This is the top half of a robot ant's jaw. The jaw turns about an upright pivot, which is the datum; x points forward and y away from the other jaw, whose pivot is at (0,-20).

A lower plate lies 4 mm beneath, joined to this one by M2 spacers at (0,0) and (15,0.3). A floor sensor and its plug lie between the two. The jaw is moved by hand, 64° outward and 23° inward, and carries no load but a child's finger. A fixed post, 4 mm across flats, stands at (-6,7.4), and the rear of the jaw has to swing past it. Screw heads in a deck above hang down to 4.7 mm above this plate's underside.

The ant has a left and a right jaw, mirror images of each other. Make 2,000 plates a year, and let them look like jaws.

Left and right jaws are mirror images, but a flat plate without engraving can simply be turned over. One shape then serves both sides and nobody has to sort them. I cut it by laser from 2 mm acrylic, which with 1.3 mm screw heads stays below the screws overhead.

Two 2.2 mm holes match the spacers. Behind the pivot the outline keeps to about 6 mm radius. The post's centre is 9.5 mm away and its corners reach in to about 7.2 mm, so the rear passes it. The outer edge is one smooth curve that runs forward and bends in to a point at (21.8,-6.7). With both jaws straight ahead the two points are 6.6 mm apart. The inner edge is cut into straight-sided teeth, which cost only a little more laser path.

CAD program (FreeCAD, mm):

```python
"""Upper mandible plate."""

import FreeCAD as App
import Part
from FreeCAD import Vector

SHEET = 2
SCREW_HOLE = 2.2
MANDIBLE_SPACERS = [(0, 0), (15, 0.3)]
MANDIBLE_BACK = [(3.5, -5.2), (-2, -5.5), (-6, 0), (0, 6), (8.5, 5.4), (15.5, 3.1), (20, -0.8), (21.8, -6.7)]
MANDIBLE_TEETH = [(15.8, -4.7), (15.5, -7), (11.5, -5), (11.1, -6.8), (7.5, -5)]

back = Part.BSplineCurve()
back.interpolate([Vector(x, y, 0) for x, y in MANDIBLE_BACK])
teeth = Part.makePolygon(
    [Vector(x, y, 0) for x, y in [MANDIBLE_BACK[-1], *MANDIBLE_TEETH, MANDIBLE_BACK[0]]]
)
outline = Part.Wire([back.toShape()] + teeth.Edges)
plate = Part.Face(outline).extrude(Vector(0, 0, SHEET))

for x, y in MANDIBLE_SPACERS:
    plate = plate.cut(Part.makeCylinder(SCREW_HOLE / 2, SHEET + 2, Vector(x, y, -1)))

result = plate
Part.show(result)
```
